An arm's upper link is hidden under a long sheet steel hood, 2 mm thick, which sits on the lower link. The hood's top and near side are folded from one sheet. The far side is a separate piece, and that is yours.

Measure along the link from its rear pivot, and up from the lower link's centre line. The folded sheet ends in a downward lip at height 90, from 90 to 869 mm along; your piece meets it edge to edge. The lower link's side face has a T-slot at height 22.5 that takes M6 nuts.

Fork plates lie on that face up to 200 mm along and again from 760 mm, standing 10.5 mm proud and reaching height 45. Between them, from 652 to 672 mm along, a cable holder screwed to the same face reaches up to height 5.5. The piece carries no load but an occasional knock. 20 a year, painted.

This side only closes the hood and holds it to the link, so it is a flat 2 mm S235 sheet, the same thickness as the folded part, which makes the butt weld simple. Everything is laser-cut in one go.

The sheet is 779 mm long, and its straight top edge at height 90 meets the lip. The bottom edge is stepped. Between 203 and 757 mm it drops to height 6, so it overlaps the link's side and covers the slot, and stays 0.5 mm above the cable holder. Towards both ends it rises to height 48, which clears the fork plates by 3 mm; a straight edge would run into them.

Five 6.6 mm holes for M6 screws follow the slot at height 22.5, 126 mm apart, from 222 to 726 mm. The steps' corners have a 4 mm radius.

The part in CadQuery (millimetres):

```python
"""Link cover back. Drawn from the link's rear pivot and centre line: the link runs along -x, y is the height, and z = 0 is the outer face."""

import cadquery as cq

link_length = 930
clearance = {5: 5.5, 6: 6.6, 8: 9, 10: 11, 12: 13.5}  # ISO 273 medium holes
link = 90
slot_pitch = 45
shoulder_plate_l = 200
elbow_plate_l = 170
cover_t = 2
cover_low = 6
cover_ends = (90, 61)
cover_gap = 3
cover_seam = 90
cover_screws = [-222 - 126 * k for k in range(5)]
cover_r = 4


def cover_edge():
    """The lower edge of a side, which steps up over the fork plates, as (distance from the rear pivot, height)."""
    step, low = link / 2 + cover_gap, (shoulder_plate_l + cover_gap, link_length - elbow_plate_l - cover_gap)
    return [(cover_ends[0], step), (low[0], step), (low[0], cover_low), (low[1], cover_low), (low[1], step), (link_length - cover_ends[1], step)]


result = (
    cq.Workplane("XY")
    .polyline([(-x, y) for x, y in cover_edge()] + [(cover_ends[1] - link_length, cover_seam), (-cover_ends[0], cover_seam)])
    .close()
    .extrude(cover_t)
    .edges("|Z and (not >Y)")
    .fillet(cover_r)
    .faces(">Z")
    .workplane(origin=(0, 0, 0))
    .pushPoints([(x, slot_pitch / 2) for x in cover_screws])
    .hole(clearance[6])
)
```
